Three planet gears hand their torque to this part, which passes 3 Nm on to a central shaft at 1,600 rpm. The planets run on pins 4 mm across and 11.8 mm long, 9.1 mm off the axis and 120 degrees apart. A second plate, 2 mm thick, ties the pins' far ends, and 7 mm must stay free between the two. The shaft ends in 15 involute teeth of module 0.5, with a profile shift of 0.55 and tips turned to 8.24 mm, chamfered to 7.64 mm at the end; it comes in from the side away from the planets and must stay put. All this turns inside a toothed ring with a clear bore of 29.3 mm, in grease. A year's need is 1,000.

Pins of 11.8 mm, less the 7 mm gap and the 2 mm plate, leave 2.8 mm of thickness. That is enough: each pin carries 3 Nm/(3 x 9.1 mm) = 110 N. Chamfers of 0.3 mm on hole and pin leave 2.2 mm of grip, so this is about 12.5 MPa on the hole, and at most about 6 x 110 N x 4.9 mm/(4 mm x (2.2 mm)²) = 167 MPa more from the pin's overhang.

A flat part of this size is best laser-cut from plate. 42CrMo4 is sold quenched and tempered, so nothing distorts in hardening afterwards. The faces are then ground.

The outline is a triangle with 4 mm radii round the pins. It leaves 2 mm of steel round each hole and reaches 13.1 mm from the axis, clear of the ring. The pin holes are reamed to 3.97 mm for a press fit, with a chamfer on the planets' side. The middle is broached with the shaft's own tooth form. Its 8.2 mm outer diameter grips the 8.24 mm tips, while the flanks carry the torque. The shaft's chamfered end leads its tips into the hole; on that side the plate's own teeth are chamfered too, to 7.6 mm.

The part in build123d (millimetres):

```python
"""First carrier; z = 0 is the face away from the planets. Of plate that is sold quenched and tempered; each pin carries 110 N at 3 Nm."""

from math import acos, cos, degrees, pi, radians, sin, tan
from build123d import *

LEAD_IN = 0.3  # chamfer on bores, spigots and shaft ends
MODULE = 0.5
PRESSURE_ANGLE = 20
PLANETS = 3
NARROW_CIRCLE_R = 9.1
SUN_TEETH = 15
SUN_SHIFT = 0.55
BACKLASH = 0.03
SPLINE_PILOT_D, SPLINE_HOLE_D = 7, 8.2
SHORT_PIN_L = 11.8
PLATE_HOLE_D = 3.97  # press fit, reamed H7 in the first stage's plates, which hold the short pins by this alone
NARROW_WINDOW_L = 7
FIRST_LOBE_R = 4
COVER_T = 2
FIRST_CARRIER_T = SHORT_PIN_L - NARROW_WINDOW_L - COVER_T  # pins of full length end flush with both plates, shorter ones sink in the cover
UP = (Align.CENTER, Align.CENTER, Align.MIN)


def polar(r, angle):
    return r * cos(radians(angle)), r * sin(radians(angle))


def flank(teeth, shift, root_d, tip_d, thinning):
    """(radius, degrees from the tooth's middle) up an involute flank."""
    pressure = radians(PRESSURE_ANGLE)
    base_r = MODULE * teeth / 2 * cos(pressure)
    at_base = (pi / 2 + 2 * shift * tan(pressure) - thinning / MODULE) / teeth + tan(pressure) - pressure
    start = max(base_r, root_d / 2)
    radii = [start + (tip_d / 2 - start) * k / 4 for k in range(5)]
    return [(r, degrees(at_base - tan(acos(base_r / r)) + acos(base_r / r))) for r in radii]


def gear_outline(teeth, shift, root_d, tip_d, thinning=BACKLASH):
    """A spur gear with a tooth on +x."""
    side = flank(teeth, shift, root_d, tip_d, thinning)
    (foot_r, foot), (tip_r, tip), root_r, pitch = side[0], side[-1], root_d / 2, 360 / teeth
    with BuildSketch() as gear:
        with BuildLine():
            for middle in (k * pitch for k in range(teeth)):
                for way in (-1, 1):
                    Spline(*[polar(r, middle + way * angle) for r, angle in side])
                    if foot_r > root_r:
                        Line(polar(root_r, middle + way * foot), polar(foot_r, middle + way * foot))
                ThreePointArc(*[polar(tip_r, middle + angle) for angle in (-tip, 0, tip)])
                ThreePointArc(*[polar(root_r, middle + angle) for angle in (foot, pitch / 2, pitch - foot)])
        make_face()
    return gear.sketch


def first_carrier_outline():
    """A triangle rounded about the three planet pins."""
    with BuildSketch() as shape:
        RegularPolygon(NARROW_CIRCLE_R + 2 * FIRST_LOBE_R, PLANETS)
        fillet(shape.vertices(), FIRST_LOBE_R)
    return shape.sketch


SPLINE_SPACES = (SUN_TEETH, SUN_SHIFT, SPLINE_PILOT_D, SPLINE_HOLE_D, BACKLASH)
thickness = FIRST_CARRIER_T
middle_hole = gear_outline(*SPLINE_SPACES)
middle_mouth_d = SPLINE_PILOT_D + 2 * LEAD_IN

with BuildPart() as plate:
    extrude(first_carrier_outline(), thickness)
    extrude(middle_hole, thickness, mode=Mode.SUBTRACT)
    with Locations((0, 0, thickness)), PolarLocations(NARROW_CIRCLE_R, PLANETS):
        CounterSinkHole(PLATE_HOLE_D / 2, PLATE_HOLE_D / 2 + LEAD_IN, thickness, 90)
    if middle_mouth_d:
        Cone(middle_mouth_d / 2, 0, middle_mouth_d / 2, align=UP, mode=Mode.SUBTRACT)

result = plate.part
```
